Under the turning fork of a tote robot, an 11 mm cable bundle lies in a loose loop, and this part holds the end that turns with the fork, 95 degrees each way. It hangs from the underside of the turn bearing's inner ring, bore 80 mm, which has M5 threads on a 97 mm circle, 36 degrees apart; the bundle's clamp has one M5 hole 15 mm below the bundle's middle, and that middle must lie 42 mm below the ring. On the way down it passes a fixed plate with a 130 mm hole about the turn axis, between 14 and 22 mm below the ring, and the loop pulls with up to 20 N; 300 a year.

The load is small, and the hole it turns in is what limits the shape. An angle of 2 mm DC01, laser-cut, bent once and zinc plated, is enough.

The upper leg lies under the ring from its bore outward, 18 mm wide, and takes two neighbouring M5 threads, so the bracket can't swivel. The lower leg's outer face is 58 mm from the turn axis. At a width of 42 mm its corners sweep a radius of 61.7 mm, which leaves 3.3 mm in the 130 mm hole.

The leg is 65 mm long. The clamp's hole lies 57 mm down, which puts the bundle at 42, and the clamp sits on the outer face, below the fixed plate. A pull of 20 N at that height bends the 42 x 2 mm section with 0.84 N m, or 30 MPa.

The part in FreeCAD (millimetres):

```python
"""Loom bracket. It hangs under the turn bearing's inner ring, and carries the turning end of the loom's loop"""

import math
import FreeCAD as App
import Part
from FreeCAD import Vector


def polar(radius, angle, about=(0, 0)):
    return about[0] + radius * math.cos(math.radians(angle)), about[1] + radius * math.sin(math.radians(angle))


def bolt_circle(d, count, start=0):
    return [polar(d / 2, start + 360 * k / count) for k in range(count)]


CLEAR = {3: 3.4, 4: 4.5, 5: 5.5, 6: 6.6, 8: 9, 10: 11, 12: 13.5, 14: 15.5}
PLATFORM_Z = 198
RING_D = 80
RING_INNER_BOLTS = bolt_circle(97, 10)
LOOM_Z = 170
LOOM_BRACKET_Y = 58
LOOM_BRACKET_SCREWS = RING_INNER_BOLTS[2:4]
CLIP_EAR = 15
DRUM_WEB = 14


def folded(points, t, r, width):
    """A bent sheet, its section in YZ: one face follows the points, and the metal lies to their left."""
    near = [Vector(-width / 2, y, z) for y, z in points]
    normals = [Vector(1, 0, 0).cross(b - a).normalize() for a, b in zip(near, near[1:])]
    far = [p + (m + n) * (t / (1 + m.dot(n))) for p, m, n in zip(near, normals[:1] + normals, normals + normals[-1:])]
    face = Part.Face(Part.makePolygon(near + far[::-1] + near[:1]))
    sheet = face.extrude(Vector(width, 0, 0))
    for p, q, m, n in zip(near[1:], far[1:], normals, normals[1:]):
        for corner, radius in zip((p, q) if m.cross(n).x > 0 else (q, p), (r + t, r)):
            middle = corner + Vector(width / 2, 0, 0)
            bend = [e for e in sheet.Edges if e.CenterOfMass.distanceToPoint(middle) < 1e-4]
            sheet = sheet.makeFillet(radius, bend)
    return sheet


screw = LOOM_Z - CLIP_EAR - PLATFORM_Z - DRUM_WEB
part = folded([(LOOM_BRACKET_Y, screw - 8), (LOOM_BRACKET_Y, 0), (RING_D / 2, 0)], 2, 2, 42)
holes = [Part.makeCylinder(CLEAR[5] / 2, 2, Vector(x, y, -2)) for x, y in LOOM_BRACKET_SCREWS]
holes.append(Part.makeCylinder(CLEAR[5] / 2, LOOM_BRACKET_Y, Vector(0, 0, screw), Vector(0, 1, 0)))
for hole in holes:
    part = part.cut(hole)

result = part
Part.show(result)
```
